Inside the flat, dry battery and electronics boxes of a seabed crawler, props must stop the floor and lid from bending towards each other at 100 m depth. Floor and lid are 76 mm apart; the props pass through 16.6 mm holes in the cell block and 17 mm holes in an equipment tray, which also keep them upright. The worst one supports 83 × 84 mm of lid at 1 MPa, about 7 kN, and a crawler has 18 of them, so 360 are needed a year.

A plain round bar does this job. At 16 mm across it passes both holes, and 7,000 N / 201 mm² gives 35 MPa, far below the 276 MPa yield of 6061-T6. It is under five diameters long, so it won't buckle.

The length is what counts: a short post lets the lid bend before it helps, and a long one holds the lid off its seal. I therefore face both ends of bright bar on the lathe to 76 mm.

A 0.3 mm chamfer removes burrs and leaves nearly the whole end bearing. The post needs no thread, because its holes hold it upright and pressure clamps it. It stays bare, since the box is dry.

The part in FreeCAD (millimetres):

```python
"""Pressure post."""

import FreeCAD as App
import Part
from FreeCAD import Vector

LID_SPIGOT = 2
ROOM_DEPTH = 78
POST_D = 16


def make_pressure_post():
    """Stands between floor and lid against 10 bar of water."""
    post = Part.makeCylinder(POST_D / 2, ROOM_DEPTH - LID_SPIGOT)
    rims = [e for e in post.Edges if isinstance(e.Curve, Part.Circle)]
    return post.makeChamfer(0.3, rims)


result = make_pressure_post()
Part.show(result)
```
